- 400 a year, two in each machine.
- Job: join a sliding carriage to one strand of its toothed belt, together with a separate grooved jaw on the tooth side.
- Heights are from the base plate's face, sideways distances from the middle between the two strands, lengths from the carriage's middle.
- Belt: 15 mm wide, at heights 2.5 to 17.5; its body lies 9.2 to 10.4 mm sideways, teeth inward.
- Jaw: 22 mm long, its face at 9.2 mm, its top at height 23.8. It has two 3.2 mm holes at height 20, 4.5 mm each side of the middle.
- Carriage: its underside is at height 24, with two 4.5 mm holes 11 mm each side of the middle, 14.2 mm sideways. Screws come from above.
- Ball blocks begin 19 mm sideways.
- At the end of travel, a pulley with 25 mm flanges is centred 28 mm from the middle.
- Belt pull: up to 150 N.

There is no room for screws below the belt, so the jaw can be drawn in only from above it. The clamp turns this into a lever. Its flat face stands at 10.2 mm, which squeezes the belt by 0.2 mm. A heel 1 mm proud at the top meets the jaw above height 22.2. Two M3 screws at height 20 pull between heel and belt, so the jaw tips onto the belt. About 2.2 / 12.2, or 18%, of their force reaches it: 2 kN of preload presses the belt with some 360 N, and the jaw's grooves hold the teeth.

The body is milled from 6061-T6, 30 mm long and 8 mm thick. Its back is at 18.2 mm, 0.8 mm clear of the ball blocks, and its underside is 2 mm above the plate. Two M4 threads, 10 mm deep in the top, hang it from the carriage.

CAD program (build123d, mm):

```python
"""Belt clamp. The pinch screws pull between heel and belt, so that the jaw levers onto the belt."""

from collections import namedtuple
from build123d import *

Guide = namedtuple("Guide", "name width height pitch rail_screw sink length wide high clear across along block_screw thread")
EG15 = Guide("EGH15SA on EGR15R", 15, 12.5, 60, 3, 4.5, 40, 34, 24, 4.5, 26, 0, 4, 6)
PULLEY_R = 9.2
BELT_T = 1.2
BELT_SQUEEZE = 0.2
CLAMP_L, CLAMP_T, CLAMP_HANG_X, CLAMP_PINCH_X, CLAMP_PINCH_Z, HEEL_Z = 30, 8, 11, 4.5, 20, 22.2
CLAMP_Y = PULLEY_R + BELT_T - BELT_SQUEEZE + CLAMP_T / 2
PITCH = {3: 0.5, 4: 0.7, 5: 0.8, 6: 1, 8: 1.25}
Y = Vector(0, 1, 0)
Z = Vector(0, 0, 1)
CUT = Mode.SUBTRACT
HANGING = (Align.CENTER, Align.CENTER, Align.MAX)
BOTH = (-1, 1)


def seat(at, normal=Z, along=None):
    """The place at a point of a face, with z along the face's outward normal."""
    return Plane(origin=at, z_dir=normal, x_dir=along).location


def span(half, middle=0):
    return middle - half, middle + half


def slab(x, y, z, mode=Mode.ADD, r=0, about=Axis.Z):
    """A block between limits, with its edges along one axis rounded."""
    body = Solid.make_box(*(max(v) - min(v) for v in (x, y, z)), Plane((min(x), min(y), min(z))))
    add(body.fillet(r, body.edges().filter_by(about)) if r else body, mode=mode)


def drill(spots, normal, d, depth):
    with Locations(*[seat(p, normal) for p in spots]):
        Cylinder(d / 2, depth, align=HANGING, mode=CUT)


def tap(spots, normal, size, depth, through=False):
    """A tapped hole; a blind one has its core drilled two pitches further."""
    drill(spots, normal, size, depth)
    if not through:
        drill(spots, normal, size - PITCH[size], depth + 2 * PITCH[size])


def level(spots, z):
    return [(x, y, z) for x, y, *_ in spots]


HANG_SCREWS = [(s * CLAMP_HANG_X, CLAMP_Y) for s in BOTH]

face, back = span(CLAMP_T / 2, CLAMP_Y)
with BuildPart() as part:
    slab(span(CLAMP_L / 2), (face, back), (2, EG15.high))
    slab(span(CLAMP_L / 2), (PULLEY_R, face), (HEEL_Z, EG15.high))
    tap([(s * CLAMP_PINCH_X, face, CLAMP_PINCH_Z) for s in BOTH], -Y, 3, CLAMP_T, True)
    tap(level(HANG_SCREWS, EG15.high), Z, 4, 10)

result = part.part
```
